Each side wall of a heated vacuum chamber carries a finned cooler with a fan blowing onto it. This part sits between fan and fins and makes the air run along the fins to both ends.

- Fins: 22, each 1.8 mm thick, 45 mm high and 360 mm long, at 6.56 mm pitch; 139.6 mm across the outer faces. The part rests on their tips.
- Fan: 120 mm square with a 115 mm bore, 0.39 kg, centred on the fins. Its four M4 screws, on a 105 mm square, pass on between the fins into the cooler's base.
- The cooler's own screw heads leave 152 mm free across the fins.
- Chamber up to 60 °C, cabinet air about 33 °C.
- Two per machine, 60 a year.

Without a cover, much of the fan's air would turn back off the fin tips. A sheet over the whole 360 mm length closes the channels, so the air can leave only at their two ends. It also shuts off the outermost channel on each side: that lies 63 to 68 mm from the middle, and the hole reaches only 58 mm. The next one in gets hardly any air, so 17 of the 21 channels do the cooling.

The sheet is 1.5 mm aluminium 5052, laser-cut and folded, which needs no tooling for 60 a year. Its 116 mm hole is 1 mm wider than the fan's bore and doesn't throttle it. Four 4.5 mm holes let the fan's screws through, so they clamp the hood onto the fins and it needs no fixings of its own.

The two long edges are folded down by 12 mm. They lap the outer fins by 10.5 mm and stiffen the sheet. The bend's 1.5 mm inside radius leaves the same gap beside the fins, so the hood drops on freely. Over the lips it is 145.6 mm wide, inside the 152 mm between the screw heads.

The part in CadQuery (millimetres):

```python
"""Cooler hood. It lies on the fins, and leads the fan's air along them to both ends."""

import cadquery as cq

CLEAR = {3: 3.4, 4: 4.5, 5: 5.5, 6: 6.6, 8: 9}
SHEET = 1.5  # the inside bend radius is the same
COOLER = (360, 176, 6)
WALL_FAN = 120
WALL_FAN_HOLES = 105
FINS, FIN_PITCH, FIN, HOOD_LIP = 22, WALL_FAN_HOLES / 16, (1.8, 45), 12

flat = (FINS - 1) * FIN_PITCH + FIN[0]

inside = (
    cq.Workplane("XY")
    .workplane(offset=-HOOD_LIP)
    .rect(COOLER[0], flat + 2 * SHEET)
    .extrude(HOOD_LIP - SHEET)
    .edges("|X and >Z")
    .fillet(SHEET)
)

result = (
    cq.Workplane("XY")
    .workplane(offset=-HOOD_LIP)
    .rect(COOLER[0], flat + 4 * SHEET)
    .extrude(HOOD_LIP)
    .edges("|X and >Z")
    .fillet(2 * SHEET)
    .cut(inside)
    .faces(">Z")
    .workplane(origin=(0, 0, 0))
    .hole(WALL_FAN - 4)
    .faces(">Z")
    .workplane(origin=(0, 0, 0))
    .rarray(WALL_FAN_HOLES, WALL_FAN_HOLES, 2, 2)
    .hole(CLEAR[4])
)
```
